This plate is the floor of a small quadcopter frame: four 3 mm arms lie on it, flight boards stand on it and a battery hangs below on a band. From a datum on the centre line, with y rearward, M2 screws rise through it at (±22.0, -33.6), (±12.3, -36), (±10.0, 24.0) and (0, 17) mm. Those at (±22.0, -33.6) and (±10.0, 24.0) are 8 mm long and end in nuts whose tops are 6.1 mm above the plate; they must not stand proud. Boards use M2 squares of 16 and 20 mm centred at y = -2. A 20 N upward knock can act at a rotor, the rear ones being at (±44.3, 40.3); a canopy joining the front inner screws to the screw at (0, 17) shares the bending. It flies over damp grass, is kept as light as possible, and 500 are needed a year.

The plate must locate seven screws, carry boards and stay light. Phenolic laminate is cheap, insulating and easily routed, and needs no tool at this volume.

At 2 mm thick, an 8 mm screw reaches 6 mm above the plate, just under the nut tops. The screw holes are 2.1 mm, close enough to locate the arms, with a 0.3 mm lead-in below. Ears of 4.2 mm radius surround the 8 mm screws. The wings are 27 mm across, which leaves 2.4 mm outside the 20 mm pattern's holes. Five teeth on each wing keep the battery band from sliding.

Slots and 1.5 mm vents take out weight, but the rear waist has none. A 10 x 3 mm slot there, at y = 11.5, would save only 0.08 g and leave two rails totalling 8.5 mm. A rear knock on the plate alone would give 20 x 27.8 / 5.7 = 98 MPa there, about what the laminate bears. The knock also acts 44.3 mm off the centre line, and this twist would put 20 x 44.3 / 13.8 = 64 N up on one rail and down on the other, which over the 3 mm slot would add about 64 x 1.5 / 2.8 = 34 MPa. At some 132 MPa the plate would be too weak there, and the canopy's share is not known. Left whole, the plate is 17.4 mm wide there, and sees 20 x 26.9 / 11.6 = 46 MPa in bending and about 41 MPa in shear from the twist, together 70 MPa.

The slot at y = -15.5 is the weakest place: a front knock on the plate alone gives 20 x 23.9 / 7.1 = 67 MPa in bending and about 27 MPa from the twist, just under what the laminate bears. There the design still relies on the canopy's share, and both sections should be tested first.

The part in build123d (millimetres):

```python
"""Bottom plate."""

import math
from build123d import *

WHEELBASE = 125
FRONT_TRACK, REAR_TRACK = 102.5, 88.5
MOTOR_Y = math.sqrt(WHEELBASE**2 - ((FRONT_TRACK + REAR_TRACK) / 2) ** 2) / 2
FRONT_MOTOR, REAR_MOTOR = (FRONT_TRACK / 2, -MOTOR_Y), (REAR_TRACK / 2, MOTOR_Y)
FRONT_SWEEP, REAR_SWEEP = -13, 25.5  # each right-hand arm's angle from +x
FRONT_REACH, REAR_REACH = 30, 38  # rotor axis to the arm's outer screw


def polar(at, length, angle):
    return at[0] + length * math.cos(math.radians(angle)), at[1] + length * math.sin(math.radians(angle))


def lobe(at, radius):
    """In an outline: an arc about a point."""
    return (*at, 0, radius)


FRONT_NUT = polar(FRONT_MOTOR, -FRONT_REACH, FRONT_SWEEP)
REAR_NUT = polar(REAR_MOTOR, -REAR_REACH, REAR_SWEEP)
FOOT = (12.3, -36)  # inner screw of a front arm, which also holds a canopy foot
POST = (0, 17)
ROOT_HOLE, LEAD_IN = 2.1, 0.3  # close holes in the sandwich, so that the screws locate the arms; chamfer at a mouth
PRESS_EDGE = 4.2
PLATE_T = 2
FOOT_LOBE_R = 2.8
NOSE_BAY, TAIL_BAY = (0, -32, 15), (0, 22.7, 2)
FRONT_EAR = [lobe(FOOT, FOOT_LOBE_R), (16, -37, 4), lobe(FRONT_NUT, PRESS_EDGE), (17, -27.3, 14)]
REAR_EAR = lobe(REAR_NUT, PRESS_EDGE)
FRONT_WAIST, REAR_WAIST = [(9.8, -27.3, 4), (10, -16.5, 3)], [(8.7, 12, 2), (8.7, 18.3, 3)]
WING_X, WING_LENGTH, WING_R = 13.5, 24.5, 3
TEETH, TOOTH_PITCH, TOOTH_W, TOOTH_H, TOOTH_R = 5, 3, 2, 1, 0.5  # they grip the battery strap
INSIDE_R = 0.8
STACK_Y, STACK_PATTERNS, STACK_HOLE = -2, (16, 20), 2.1  # 16 x 16 and 20 x 20 M2 flight-controller patterns; the plate is too narrow for 25.5 x 25.5
SLOT_W = 3
SLOTS = [(-15.5, 11), (-20.5, 9.5), (-25.5, 9)]  # y, length; none in the rear waist, which a knock at a rear rotor bends and twists
VENT_W = 1.5  # to pass the smallest cutter
VENTS = [[(-4.6, 1.9), (3.8, 1.9), (2.6, -0.7), (-5.2, -0.7), (-6.8, -2.2), (-6.8, -4), (-4.8, -5.9)],
         [(7.2, 1.9), (4.3, -3.3), (2.2, -5.9), (-1.4, -5.9)], [(4.3, -3.3), (-3.8, -3.3)]]


def outline(corners):
    """The face inside a closed run of filleted corners and lobes, joined by straight lines."""
    nodes = [(Vector(c[0], c[1]), c[2], c[3] if len(c) > 3 else 0) for c in corners]
    sides = []
    for (a, _, ra), (b, _, rb) in zip(nodes, nodes[1:] + nodes[:1]):
        way = (b - a).normalized().rotate(Axis.Z, math.degrees(math.asin((ra - rb) / (b - a).length)))
        out = Vector(way.Y, -way.X)
        sides.append([a + out * ra, b + out * rb, way])
    for (_, radius, _), before, after in zip(nodes, sides[-1:] + sides, sides):
        setback = radius * math.tan(math.radians(before[2].get_angle(after[2])) / 2)
        before[1], after[0] = before[1] - before[2] * setback, after[0] + after[2] * setback
    edges = []
    for (start, end, way), (onward, _, _) in zip(sides, sides[1:] + sides[:1]):
        assert (end - start).dot(way) > 0, f"fillets overlap at {start}"
        edges += [Edge.make_line(start, end), Edge.make_tangent_arc(end, way, onward)]
    return Face(Wire(edges))


def both_sides(half):
    """A right-hand half outline, listed from nose to tail, with its mirror image."""
    return half + [(-x, *rest) for x, *rest in reversed(half) if x]


def pair(at):
    return [at, (-at[0], at[1])]


OUTER_SCREWS, INNER_SCREWS = pair(FRONT_NUT) + pair(REAR_NUT), [*pair(FOOT), POST]


def from_below(places):
    return [Plane(at[:2], z_dir=(0, 0, -1)) for at in places]


teeth = []
for k in range(TEETH):
    y = STACK_Y + (k - (TEETH - 1) / 2) * TOOTH_PITCH
    teeth += [(WING_X, y - TOOTH_W / 2, INSIDE_R), (WING_X + TOOTH_H, y, TOOTH_R), (WING_X, y + TOOTH_W / 2, INSIDE_R)]
wing = [(WING_X, STACK_Y - WING_LENGTH / 2, WING_R), *teeth, (WING_X, STACK_Y + WING_LENGTH / 2, WING_R)]
with BuildPart() as plate:
    with BuildSketch():
        add(outline(both_sides([NOSE_BAY, *FRONT_EAR, *FRONT_WAIST, *wing, *REAR_WAIST, REAR_EAR, TAIL_BAY])))
        for y, length in SLOTS:
            with Locations((0, y)):
                SlotOverall(length, SLOT_W, mode=Mode.SUBTRACT)
        for path in VENTS:
            for a, b in zip(path, path[1:]):
                SlotCenterPoint((Vector(a) + Vector(b)) / 2, b, VENT_W, mode=Mode.SUBTRACT)
    extrude(amount=PLATE_T)
    with Locations(*from_below(OUTER_SCREWS + INNER_SCREWS)):
        CounterSinkHole(ROOT_HOLE / 2, ROOT_HOLE / 2 + LEAD_IN, counter_sink_angle=90)
    for pitch in STACK_PATTERNS:
        with Locations((0, STACK_Y)), GridLocations(pitch, pitch, 2, 2):
            Hole(STACK_HOLE / 2)

result = plate.part
```
